At the outer end of each pipe rack a removable steel bar, 40 mm in diameter, keeps pipe from rolling off. This part holds the bar's lower end, and a second one on the same rack stores the bar. Both are welded along a flat steel face; the one at the rack's end leans 45° outward, and its bar with it. The bar has an 8 mm cross hole 25 mm from its lower end for a spring pin 60 mm long. With a loaded rack sloping 2° outward, the pipes push with about 3 kN, some 200 mm beyond the holder's mouth. The bar is handled with gloves on and may be painted, muddy or icy. Each machine has four racks with two holders each, 96 a year.

Paint, mud and ice call for a loose hole, and standard tube gives it: 48.3 × 3.6 mm has a bore of 41.1 mm, or 1.1 mm more than the bar. It needs no boring, but it must be seamless, as the bead inside a welded tube could take up the play. A wall 10% too thick also takes 0.7 mm of it, so each socket is tried with a painted bar before it is welded on. S355 tube is sawn to length, drilled, welded along one side and painted.

The length of 150 mm keeps the tipping forces down. With a push of 3 kN on an upright bar, 200 mm beyond the mouth, the mouth carries 3 × 350 / 150 = 7 kN, and a shorter socket would raise that.

The 45° lean of the rack's end would let the pipes climb the bar. Friction apart, a push of 3 kN lifts the last pipe with 3 kN, but a drill pipe of 300 kg rests on each of its two racks with only 1.5 kN, and mud or ice leaves little friction to hold it. The push would also press on the leaning bar with 3 / cos 45° = 4.2 kN, and load the mouth with 4.2 × 350 / 150 = 10 kN. So the rack's designer is asked to cut the end of the top chord square instead of at 45°, and to shorten its end plate from 124 to 88 mm; no rack may be made before that is done. Holder and bar then stand square to the rack, and a push along it has no part that lifts the pipe. The socket itself is the same on either end. It is welded on with its mouth 5 mm below the chord's top, so that pipe rolled over the end with the bar out doesn't strike it.

An 8 mm hole goes through both walls 25 mm from the lower end, in line with the bar's own hole when the two ends are flush. The 60 mm spring pin stands out about 6 mm on each side and can be driven out with a punch. Both ends of the tube stay open, so dirt and water fall through.

The model, in build123d:

```python
"""Stop socket. It lies along x, with its lower end at x = 0 and its mouth at x = 150."""

import math
from build123d import *

X = Vector(1, 0, 0)


def tube(d, wall):
    return {"type": "tube", "d": d, "wall": wall}


SOCKET = tube(48.3, 3.6)
SOCKET_LENGTH = 150
SPRING_PIN = 8


def draw_section(s):
    with BuildSketch() as section:
        if s["type"] == "box":
            RectangleRounded(s["w"], s["h"], s["r"])
            RectangleRounded(s["w"] - 2 * s["wall"], s["h"] - 2 * s["wall"], s["r"] - s["wall"], mode=Mode.SUBTRACT)
        elif s["type"] == "channel":
            Rectangle(s["w"], s["h"], align=(Align.CENTER, Align.MIN))
            with Locations((0, s["wall"])):
                Rectangle(s["w"] - 2 * s["wall"], s["h"], align=(Align.CENTER, Align.MIN), mode=Mode.SUBTRACT)
        elif s["type"] == "rect" and s["r"]:
            RectangleRounded(s["w"], s["h"], s["r"])
        elif s["type"] == "rect":
            Rectangle(s["w"], s["h"])
        else:
            Circle(s["d"] / 2)
            if s["type"] == "tube":
                Circle(s["d"] / 2 - s["wall"], mode=Mode.SUBTRACT)
    return section.sketch


section = SOCKET
length = SOCKET_LENGTH
start = 0
end = 0
across = [(25, SPRING_PIN)]
down = ()

spare = 2 * section.get("h", section.get("d"))
with BuildPart() as piece:
    extrude(Plane.YZ.offset(-spare * bool(start)) * draw_section(section), amount=length + spare * (bool(start) + bool(end)), dir=X)
    for x, way, lean in ((0, 1, start), (length, -1, end)):
        if lean:
            split(bisect_by=Plane((x, 0, 0), z_dir=(way, 0, -way * math.tan(math.radians(lean)))))
    for x, d, *offset in across:
        with Locations(Location((x, 0, sum(offset)), (90, 0, 0))):
            Cylinder(d / 2, 500, mode=Mode.SUBTRACT)
    for x, d, *offset in down:
        with Locations((x, sum(offset), 0)):
            Cylinder(d / 2, 500, mode=Mode.SUBTRACT)

result = piece.part
```
